An AGV's left cover has a leaning window cut in its 1.5 mm steel skin. Behind it we want a panel that makes a shallow sunk field and carries the touchscreen's bezel.

Use x rearward from the vehicle's axis and z up from the floor. The window's corners are (−112, 110), (230, 110), (160, 295) and (−182, 295), rounded R20. The skin is flat here and ends at z 325. Two deck brackets clamp on from inside, with M4 screws through the skin at x ±82, z 311.

The bezel is 234 × 128, centred at (−5, 212). It has four M4 studs, 65 to each side and 57 above and below its centre. Display and button nuts behind it need an opening 212 × 98. Together they weigh about 0.7 kg, and people will lean and press on them. 300 a year, dry halls.

A sunk field could be pressed into the skin, but that needs a large tool for 300 pieces a year. A flat 1.5 mm DC01 panel welded behind the window gives the same field, 1.5 mm deep, from one laser cut. Being the same steel as the cover, it is welded and powder coated with it.

The panel follows the window's lean and laps it by 7 mm at the front, rear and bottom for the weld. At the top it runs on to z 325. There the deck brackets clamp skin and panel together, so the deck's load also passes through the panel. Its bracket holes are 5 mm, to allow for welding.

The opening is 214 × 100 with R6 corners. It passes the display and nuts, and the bezel still covers its edge by 10 mm at the ends and 14 mm above and below. The stud holes are 4.5 mm. Cut edges are broken 0.3 mm by brushing.

The model, in OpenSCAD:

```openscad
// Left panel, lying flat: y is the height above the floor, and z runs outward from the panel's inner face.

$fn = 96;

SKIN_T = 1.5;
SKIN_TOP = 325;
EDGE_BREAK = 0.3;  // on the cut edges that a hand meets: milled, or brushed on blanks too large to tumble
// the sunk field in each flank is a panel behind a window
RECESS_X = [-112, 230];
RECESS_Z = [110, 295];
RECESS_SLANT = 70;
RECESS_R = 20;
RECESS_LAP = 7;
BEZEL_X = -5;
BEZEL_Z = 212;
PANEL_WINDOW_L = 214;
PANEL_WINDOW_H = 100;
PANEL_WINDOW_R = 6;
BEZEL_STUD_DX = 65;
BEZEL_STUD_DZ = 57;
HANGER_X = [-82, 82];
HANGER_SCREW_Z = 311;
CLEAR_M4 = 4.5;
eps = 0.01;

middle = [BEZEL_X, BEZEL_Z];

function corners(dx, dy, centre = [0, 0]) =
    [for (i = [-1, 1], j = [-1, 1]) centre + [i * dx, j * dy]];

module drilled(d, z0, z1, points = [[0, 0]]) {
    for (p = points)
        translate([p[0], p[1], z0 - eps])
            cylinder(d = d, h = z1 - z0 + 2 * eps);
}

// The sunk field of a flank in x and height, leaning forward toward the top; with a lap, the panel behind it.
module recess(lap = 0, z1 = RECESS_Z[1], inset = 0) {
    slope = RECESS_SLANT / (RECESS_Z[1] - RECESS_Z[0]);
    x0 = RECESS_X[0] - lap * norm([1, slope]);
    x1 = RECESS_X[1] + lap * norm([1, slope]);
    z0 = RECESS_Z[0] - lap;
    offset(r = RECESS_R - inset)
        offset(delta = -RECESS_R)
            polygon([for (p = [[x0, z0], [x1, z0], [x1, z1], [x0, z1]])
                [p[0] - slope * (p[1] - RECESS_Z[0]), p[1]]]);
}

module blank() {
    hull() {
        linear_extrude(SKIN_T)
            recess(RECESS_LAP, SKIN_TOP, EDGE_BREAK);
        translate([0, 0, EDGE_BREAK])
            linear_extrude(SKIN_T - 2 * EDGE_BREAK)
                recess(RECESS_LAP, SKIN_TOP);
    }
}

module window(grow = 0) {
    translate(middle)
        offset(r = PANEL_WINDOW_R + grow)
            square([PANEL_WINDOW_L - 2 * PANEL_WINDOW_R,
                    PANEL_WINDOW_H - 2 * PANEL_WINDOW_R], center = true);
}

// 45 degree edge break around the window, at the face z = 0
module window_break() {
    hull() {
        translate([0, 0, -EDGE_BREAK - eps])
            linear_extrude(eps)
                window(2 * EDGE_BREAK);
        linear_extrude(EDGE_BREAK)
            window();
    }
}

module panel() {
    difference() {
        blank();
        translate([0, 0, -eps])
            linear_extrude(SKIN_T + 2 * eps)
                window();
        window_break();
        translate([0, 0, SKIN_T])
            mirror([0, 0, 1])
                window_break();
        drilled(CLEAR_M4 + 0.5, 0, SKIN_T, [for (x = HANGER_X) [x, HANGER_SCREW_Z]]);
        drilled(CLEAR_M4, 0, SKIN_T, corners(BEZEL_STUD_DX, BEZEL_STUD_DZ, middle));
    }
}

panel();
```
